A cutter ram pulls this moving knife down 25 mm with 345 N, to shear brass strip 10 mm wide and 0.3 mm thick against a fixed die. The ram is 12 mm thick, has an M6 thread in its upper end, and stands in the plane of the cut, 26 mm to one side of the strip's centre; it can turn in its bush, so the knife has to keep its own line. At the top of the stroke the knife rests 144 mm above the deck, with the strip's underside at 122 mm. The die is 12 mm thick, its front face is the plane of the cut, it rises to 156 mm and reaches 14 mm from the strip's centre toward the ram. There are 24 mm free in front of the cut and 21.5 mm behind it. Behind the die, that room ends 6.5 mm short of the strip's centre, at the channel that guides the strip. Annual need: 36.

Two things decide this knife: the ram gives only 345 N, and it doesn't stop the knife from turning.

- **Rake:** a straight edge needs 10 x 0.3 x 290 MPa = 870 N. With the edge raked 6 degrees, it is 0.3² x 290 / (2 x tan 6°) = 124 N.
- **Fork:** the knife straddles the die with 0.015 mm on each side, which is 5 % of the strip's thickness. The die reaches as high as the raised knife, so the fork never leaves it, and it holds the knife in line. It only limits the shear gap: the ram can turn the knife until the rear limb's end, 19 mm from the ram's axis, meets the die. At the strip's far edge, 31 mm from that axis, the gap is then 0.015 + 0.015 x 31 / 19 = 0.04 mm, or 13 % of the thickness, and play in the ram's bush adds to it. The burr at that edge must be checked on the first tabs.
- **Short rear limb:** it ends 7 mm from the strip's centre, 2 mm clear of the incoming strip and 0.5 mm clear of its channel.
- **Strength:** the front limb is 12 x 12 mm. At the strip's far edge, 24 mm from its root, 124 N gives about 10 MPa.
- **Making:** milled soft from O1 and hardened. Both faces, the inside of the fork and the rake are then ground, since milling cannot hold that gap through hardening.

The part in FreeCAD (millimetres):

```python
"""Cutter blade.

Z = 0 is its underside, 144 above the deck when raised. X = 0 is the plane of the cut, with the die toward +X; Y = 0 is the strip's centre, with the ram toward -Y.
"""

import math
import FreeCAD as App
import Part
from FreeCAD import Vector

CLEARANCE = {3: 3.4, 4: 4.5, 5: 5.5, 6: 6.6, 8: 9}
RAM_Y = -26
BLADE = 12
DIE = 12
SHEAR_GAP, RAKE, EDGE_Y, FORK = 0.015, 6, (-7, 12), 8
RAKE_RISE = (EDGE_Y[1] - EDGE_Y[0]) * math.tan(math.radians(RAKE))

MID_BLADE = App.Placement(Vector(0, 0, BLADE / 2), App.Rotation())
YZ = App.Placement(Vector(0, 0, 0), App.Rotation(Vector(1, 1, 1), 120))  # u along Y, v along Z


def prism(plane, corners, thickness):
    """An outline through corners (u, v) or (u, v, radius), extruded to both sides of its plane."""
    points = [Vector(c[0], c[1], -thickness / 2) for c in corners]
    outline = Part.Face(Part.makePolygon(points + points[:1]))
    solid = outline.extrude(Vector(0, 0, thickness))
    for corner in corners:
        if len(corner) == 3:
            middle = Vector(corner[0], corner[1], 0)
            edges = [e for e in solid.Edges if e.CenterOfMass.distanceToPoint(middle) < 1e-4]
            solid = solid.makeFillet(corner[2], edges)
    return solid.transformed(plane.toMatrix())


def blade_blank(gap):
    heel, tip = EDGE_Y
    # the fork straddles the die, and limits the shear gap
    blank = prism(MID_BLADE, [
        (-12, RAM_Y - 10, 3),
        (DIE + FORK, RAM_Y - 10, 3),
        (DIE + FORK, heel, 2),
        (DIE + gap, heel),
        (DIE + gap, -19, 3.5),
        (-gap, -19, 3.5),
        (-gap, tip),
        (-12, tip, 3),
    ], BLADE)
    return blank.cut(Part.makeCylinder(CLEARANCE[6] / 2, BLADE, Vector(0, RAM_Y, 0)))


heel, tip = EDGE_Y
# the raked edge shears the strip with 125 N
blade = blade_blank(SHEAR_GAP).cut(prism(YZ, [(heel, 0), (tip, 0), (tip, RAKE_RISE)], 30))

result = blade.removeSplitter()
Part.show(result)
```
